- The tail of a 2.5 kg drone rests on this part when it lands. y is aft, z up from the ground, in mm.
- It must touch the ground at z 0, behind y 780.
- Boom: carbon tube, 16 diameter with a 1 mm wall, axis at z 48, ending at y 780. Its underside has a slot 3.1 wide, from y 760 and open at the end. Servo leads leave through the tube's end, which must stay open.
- A hub already bonded on the boom ends at y 765. Its ring is 19.5 across, and its own key fills the slot from y 760 to 765.
- A foam tail body, about 45 across, closes round the boom in two halves that meet in the middle plane. It can't carry side load.
- Load: about 8 N in a 3 g landing, upward or sideways.
- Lands on pads and grass, in the wet.
- Quantity: 2,000 a year.

A side load at the ground twists the boom's end with 8 N × 48 mm = 0.38 N m. A blade glued into foam would tear out, so the skid grips the boom itself.

A collar slides over the last 15 mm of the tube and is bonded there. A key in the tube's slot takes the twist and keeps the blade upright. The bore tapers from 16.4 to 16.1 mm, for draft and glue.

The blade is 2.6 mm thick, so it passes between the foam halves. Its front edge slopes down to y 783, which helps it ride over grass, and it runs flat to y 829. All of that flat lies behind the collar, so a flange 12 mm wide along the top stiffens the overhang.

PA6-GF30 is stiff enough at this thickness. The mould parts in the middle plane of the blade, and one slide forms the bore with its key.

CAD program (CadQuery, mm):

```python
"""Skid. A keyed collar ties the blade to the boom, and a flange stiffens its upper edge."""

import math
import cadquery as cq

BOOM_Z = 48
BOOM_D = 16
BOOM_TO = 780
HUB_FROM = 749
HUB_LENGTH = 16
HUB_D = 19.5
HUB_KEY = (3, 5)  # width, length; it runs in a slot in the boom's end
SKID, SKID_THICK = [(751, 33), (783, 0), (829, 0)], 2.6
SKID_COLLAR, SKID_FLANGE = HUB_FROM + HUB_LENGTH + 0.3, (12, 37.6, 39.4)  # the collar runs from here to the boom's end; width, underside and top of the flange

(wide, under, top), half, end = SKID_FLANGE, SKID_THICK / 2, SKID[2][0] - 2


def slope(degrees):
    return math.tan(math.radians(degrees))


def pin(start, length, d, draft):
    """A round hole along the boom, d across at its start, that narrows toward its end by the draft."""
    cone = cq.Solid.makeCone(d / 2, d / 2 - length * slope(draft), length, cq.Vector(0, start, BOOM_Z), cq.Vector(0, 1, 0))
    return cq.Workplane(obj=cone)


def whole(side):
    """The corners of one side, and their mirror images."""
    return [*side, *((-x, v) for x, v in side[::-1] if x)]


def plan(front, rear):
    side = [(half, front), (15, front + 0.15), (15, rear - 0.15), (half, rear)]  # draft of the ends
    return cq.Workplane("XY").polyline(whole(side)).close().extrude(70)


def skid_blade():
    nose_z, rear, blade_top = SKID[0][1], SKID[2][0], top - 0.3
    return (
        cq.Workplane("YZ")
        .polyline([*SKID, (rear, blade_top), (SKID_COLLAR, blade_top), (SKID_COLLAR, nose_z)])
        .close()
        .extrude(half, both=True)
        .edges(cq.selectors.NearestToPointSelector((0, *SKID[1])))
        .fillet(2)
        .edges(cq.selectors.NearestToPointSelector((0, *SKID[2])))
        .fillet(1.5)
        .faces("<X or >X")
        .edges()
        .filter(lambda e: e.BoundingBox().zmin < nose_z - 1)
        .chamfer(0.5)
    )


def skid_collar():
    """Its section: round above the boom, and tapering to the flange below."""
    section = cq.Workplane("XZ", origin=(0, SKID_COLLAR - 1, 0))
    length = BOOM_TO - SKID_COLLAR + 2
    side = [(0, under), (wide / 2, under + 0.06), (HUB_D / 2 - 0.4, BOOM_Z - 2)]
    collar = section.center(0, BOOM_Z).circle(HUB_D / 2).extrude(-length)
    collar = collar.union(section.polyline(whole(side)).close().extrude(-length))
    return collar.intersect(plan(SKID_COLLAR, BOOM_TO))


def skid_flange():
    side = [(0, under), (wide / 2, under + 0.06), (wide / 2, top - 0.06), (0, top)]
    flange = (
        cq.Workplane("XZ", origin=(0, BOOM_TO - 1, 0))
        .polyline(whole(side))
        .close()
        .extrude(-(end - BOOM_TO + 2))
    )
    return flange.intersect(plan(SKID_COLLAR, end))


def skid_bore():
    key = cq.Workplane("XY", origin=(-HUB_KEY[0] / 2, SKID_COLLAR + 2, 0)).box(
        HUB_KEY[0], BOOM_TO - SKID_COLLAR - 1, BOOM_Z - BOOM_D / 2 + 1.2, centered=False
    )  # runs in the boom's slot behind the hub's
    bore = pin(SKID_COLLAR, BOOM_TO - SKID_COLLAR, BOOM_D + 0.36, 0.5)
    return bore.union(pin(SKID_COLLAR, 1, BOOM_D + 1.2, 30)).cut(key)


result = skid_blade().union(skid_collar()).union(skid_flange()).cut(skid_bore())
```
